- Body of a hand-set needle valve that feeds argon or nitrogen into a vacuum coupling, up to 5 l/min, and shuts it off.
- Datum: the crossing of the stem's axis and the ports' axis; distances in mm.
- Outlet, into a tee: G1/4 thread from 14.5 to 23.5, then a plain 10 mm bore from 26.5 to 31. The valve must seal when turned back by up to a turn from tight, to aim it.
- Inlet, opposite: 8 mm tube, two ferrules, M14 x 1.5 nut.
- Stem, square to the ports: hard needle, 3 mm across at -2.5 when shut; M8 x 1 thread from 8 to 18, rising 3 mm to open.
- Packing set, 11 mm outside, from 21 upwards, pressed by an M16 x 1.5 nut.
- A 100 N push can hit the handle 66.5 mm along the stem and 20 mm beside it.
- 0.01 mbar to 1.5 bar, 0 to 80 °C; 300 a year.

Three ends meet in one block, so I mill a T from 316 flat bar and turn each end. 316 is softer than the needle, which beds itself into the edge of the 3 mm seat.

Gas enters a 7 mm chamber above the seat and leaves from below it. When the valve is shut, packing and stem thread are therefore cut off from the vacuum. The way out is a 2.5 mm hole slanted by 13 degrees, drilled through the outlet's 5 mm mouth, so it needs no plug. At 5 l/min, 83 cm³/s through 4.9 mm² is 17 m/s.

An O-ring on the outlet's 9.95 mm nose stays in the tee's plain bore over the whole turn of aiming. Locking compound then holds the thread, by estimate to 15 N m. At worst the push twists it with 100 N x 69 mm = 6.9 N m, or bends it with 100 N x 75 mm = 7.5 N m, which on about 140 mm³ at the thread's root is 54 MPa.

The stem's thread is 15 mm long, so all 10 mm of the stem's own stay engaged.

CAD program (build123d, mm):

```python
"""Valve body."""

import math
from build123d import *

EDGE = 0.3  # broken edges
POINT_SLOPE = math.tan(math.radians(20))  # of a 140 degree drill
GLAND_DEPTH = 1.15
GLAND_W = 2
G14_D = 13.16
M14_D = 14
PORT_DEPTH = 16.5
TURNED_BACK = 0.7
PORT_BORE = 10
NOSE_D, NOSE_L, NOSE_LAND, PASSAGE_D = 9.95, 5.5, 1, 5
NOSE_ROOT = NOSE_L + (G14_D - NOSE_D) / 2
BRANCH_END = 24.5
VALVE_FLOOR = BRANCH_END - PORT_DEPTH
VALVE_BACK = 39
BLOCK_W, BLOCK = 22, 20
OUTLET_END = VALVE_BACK - VALVE_FLOOR - TURNED_BACK
BONNET_D = 16
BONNET_TOP = 30
BONNET_FOOT_D, BONNET_FOOT_TOP = 17, 11.2
SEAT_AT, ORIFICE_D, ORIFICE_END, CHAMBER_D, CROSS_BORE = -2.5, 3, -7.5, 7, 4
FEED_D, FEED_SLANT, FEED_CROSSES = 2.5, 13, 26  # from under the seat to the outlet: shut, the packing sees no vacuum
BOX_D = 11
BOX_FLOOR = 21
STEM_THREAD_D = 8
TAPPED_TO = 6
INLET_END = 28
TUBE_BORE = 8.1
TUBE_DEPTH = 7
CONE_D = 10.3
CONE_L = 3


def rod(d, start, end, mode=Mode.ADD):
    with Locations((0, 0, (start + end) / 2)):
        Cylinder(d / 2, abs(end - start), mode=mode)


def bore(d, start, end):
    rod(d, start, end, Mode.SUBTRACT)


def turned(*points, plane=Plane.XY, mode=Mode.ADD):
    """Revolves (diameter, height) points about the plane's normal."""
    outline = [(0, points[0][1]), *[(d / 2, z) for d, z in points], (0, points[-1][1])]
    with BuildSketch(Plane(plane.origin, plane.x_dir, -plane.y_dir)) as half:
        Polygon(*dict.fromkeys(outline), align=None)
    revolve(half.sketch, Axis(plane.origin, plane.z_dir), mode=mode)


def drilled(d, start, end, plane=Plane.XY):
    """A blind hole that ends in a 140 degree point."""
    point = math.copysign(d / 2 * POINT_SLOPE, end - start)
    turned((d, start), (d, end), (0, end + point), plane=plane, mode=Mode.SUBTRACT)


def rims(piece, *places):
    """The round edges at these (diameter, height) places."""
    circles = piece.edges().filter_by(GeomType.CIRCLE)
    return [e for e in circles for d, z in places if abs(2 * e.radius - d) + (e.arc_center - (0, 0, z)).length < 0.001]


def stud_end(end):
    """The outline of a G1/4 stud, from its thread over the O-ring's groove to its end."""
    root, wall = PORT_BORE - 2 * GLAND_DEPTH, end - NOSE_LAND
    return [(G14_D, end - NOSE_ROOT), (NOSE_D, end - NOSE_L), (NOSE_D, wall - GLAND_W), (root, wall - GLAND_W), (root, wall),
            (NOSE_D, wall), (NOSE_D, end - EDGE), (NOSE_D - 2 * EDGE, end)]


feed = Plane(Location((0, -FEED_CROSSES, 0), (-90 - FEED_SLANT, 0, 0)))
with BuildPart() as body:
    Box(BLOCK_W, BLOCK, BLOCK)
    rod(BONNET_FOOT_D, 0, BONNET_FOOT_TOP)
    rod(BONNET_D, 0, BONNET_TOP)
    chamfer(rims(body, (BONNET_D, BONNET_TOP)), 1)
    turned((G14_D, 0), *stud_end(OUTLET_END), plane=Plane.XZ)
    turned((M14_D, 0), (M14_D, INLET_END - 1), (M14_D - 2, INLET_END), plane=Plane.ZX)
    bore(BOX_D, BOX_FLOOR, BONNET_TOP)
    bore(STEM_THREAD_D, TAPPED_TO, BOX_FLOOR)
    bore(CHAMBER_D, SEAT_AT, TAPPED_TO)
    drilled(ORIFICE_D, SEAT_AT, ORIFICE_END)
    drilled(PASSAGE_D, OUTLET_END, FEED_CROSSES, Plane.XZ)
    drilled(CROSS_BORE, INLET_END, 0, Plane.ZX)
    drilled(TUBE_BORE, INLET_END, INLET_END - TUBE_DEPTH, Plane.ZX)
    turned((CONE_D, INLET_END), (TUBE_BORE, INLET_END - CONE_L), plane=Plane.ZX, mode=Mode.SUBTRACT)
    drilled(FEED_D, 0, FEED_CROSSES / math.cos(math.radians(FEED_SLANT)), feed)
    chamfer(rims(body, (BOX_D, BONNET_TOP)), EDGE)

result = body.part
```
